We need the springy leading edge of the left fin of a swimming robot, ten a year, for use in fresh water. A servo swings it ±35° at up to 1.2 Hz, with 0.64 N m continuously and 1.27 N m at stall.

Origin: on the servo's axis, 3 mm ahead of the rear face of its horn; u runs outboard, v forward, z up. The horn is 20 mm across, with four M2.5 threads on a 14 mm circle at 45° and a centre screw whose 5.5 mm head must pass from behind. A clamping plate, 21 mm across, lies behind the root at v -7. The hull leaves a hollow 25 mm across round the axis. A flat 0.3 mm film is glued on top at z 8. Its front edge runs from (24, 0) to (240, -181), bowed 17 mm forward. The outer fin should bend more than the inner.

The film needs one flat face, and so does the printer. I put the whole top at z 8 and print the spar in solid ABS lying on that face, so the layers run to the tip and bending doesn't pull them apart.

The root is 23.4 mm across and 7 mm deep, which clears the hull's hollow by 0.8 mm. A recess 3 mm deep, with 0.1 mm of play all round, centres it on the horn. The blade starts at u 11, just outboard of the plate.

From the root it thins from 10 to 4 mm over a 24 mm knee. There it is 34 mm wide, so stall gives about 1270 / (34 × 4² / 6) = 14 MPa, and half that in continuous use. It stays 4 mm thick until 60 mm along, then tapers to just over 1 mm so that the outer fin yields. It stops at u 235 and leaves the last 5 mm to the soft film. The thin tip won't stand being lifted by.

CAD program (CadQuery, mm):

```python
"""Left spar."""

import math
import cadquery as cq

SIDES = (-1, 1)  # left, right
ARM_D = 20
ARM_PCD = 14
ARM_HOLES = [(a * ARM_PCD / 2 * math.cos(math.radians(45)), b * ARM_PCD / 2 * math.sin(math.radians(45))) for a in SIDES for b in SIDES]
RECESS_DEPTH, RECESS_PLAY, ROOT_D, ROOT_L, ROOT_TIP_D = 3, 0.1, 23.4, 7, 10
CLOSE_D = 2.7
ARM_SCREW_ROOM_D = 6.2
FILM_Z = 8
FIN_SPAN = 240
FIN_SWEEP = 40
LEAD_U = 24
LEAD_BOW = 17
TIP_CHORD = 3
FILM_CORNER = 10
TIP_V = -(FIN_SPAN - LEAD_U) * math.tan(math.radians(FIN_SWEEP))
SPAR_T, SPAR_TIP_T = 4, 1
SPAR_CHORD, SPAR_BOW, SPAR_TIP_R, SPAR_U, SPAR_EVEN_L = 28, 16, 1, 11, 60  # under the film: it starts outboard of the plate, and tapers from 60 on
SPAR_END_U = 235  # the soft film stands out beyond it
KNEE_T, KNEE_L = 10, 24  # it thickens into the root


def lever(plane, hub_d, tip_d, length):
    """A tapered arm along the plane's X, round at both ends."""
    lean = math.asin((hub_d - tip_d) / 2 / length)
    hub, tip = [(x + d / 2 * math.sin(lean), d / 2 * math.cos(lean)) for x, d in ((0, hub_d), (length, tip_d))]
    return (
        cq.Workplane(plane)
        .moveTo(*hub)
        .threePointArc((-hub_d / 2, 0), (hub[0], -hub[1]))
        .lineTo(tip[0], -tip[1])
        .threePointArc((length + tip_d / 2, 0), tip)
        .close()
    )


UP = cq.Vector(0, 0, 1)
ALONG_SPAR = cq.Vector(math.cos(math.radians(FIN_SWEEP)), -math.sin(math.radians(FIN_SWEEP)), 0)


def fin_plan(chord, bow):
    """The outline from the root along the bowed leading edge to the tip, and back to this chord at the root."""
    lead, tip, heel, root = (LEAD_U, 0), (FIN_SPAN, TIP_V), (FIN_SPAN, TIP_V - TIP_CHORD), (0, -chord)
    return (
        cq.Workplane("XY", origin=(0, 0, FILM_Z))
        .moveTo(*root)
        .lineTo(0, -FILM_CORNER)
        .lineTo(FILM_CORNER, 0)
        .lineTo(*lead)
        .sagittaArc(tip, LEAD_BOW)
        .lineTo(*heel)
        .sagittaArc(root, -bow)
        .close()
    )


length = math.hypot(FIN_SPAN - LEAD_U, TIP_V) + TIP_CHORD
span = (
    cq.Workplane("XY", origin=(SPAR_U, 0, 0))
    .box(SPAR_END_U - SPAR_U, 2 * FIN_SPAN, 4 * KNEE_T, centered=(False, True, True))
)
spar = (
    fin_plan(SPAR_CHORD, SPAR_BOW)
    .extrude(-KNEE_T)
    .intersect(span)
    .edges("|Z")
    .edges(">X")
    .fillet(SPAR_TIP_R)
)

# knee and taper
knee = (
    cq.Workplane(cq.Plane(origin=(LEAD_U, 0, FILM_Z), xDir=ALONG_SPAR, normal=ALONG_SPAR.cross(UP)))
    .polyline([(0, -KNEE_T), (0, -2 * KNEE_T), (length, -2 * KNEE_T), (length, -SPAR_TIP_T), (SPAR_EVEN_L, -SPAR_T), (KNEE_L, -SPAR_T)])
    .close()
    .extrude(2 * SPAR_CHORD, both=True)
)
spar = spar.cut(knee)

# The root, whose recess seats on the servo arm
above_film = cq.Workplane("XY", origin=(0, 0, FILM_Z)).rect(4 * ROOT_D, 4 * ROOT_D).extrude(ROOT_D)
root = lever("XZ", ROOT_D, ROOT_TIP_D, LEAD_U - ROOT_TIP_D / 2).extrude(ROOT_L).cut(above_film)
spar = (
    spar.union(root)
    .cut(cq.Workplane("XZ").circle(ARM_D / 2 + RECESS_PLAY).extrude(RECESS_DEPTH))
    .cut(cq.Workplane("XZ").circle(ARM_SCREW_ROOM_D / 2).extrude(ROOT_L))
    .cut(cq.Workplane("XZ").pushPoints(ARM_HOLES).circle(CLOSE_D / 2).extrude(ROOT_L))
)

result = spar.mirror("YZ")
```
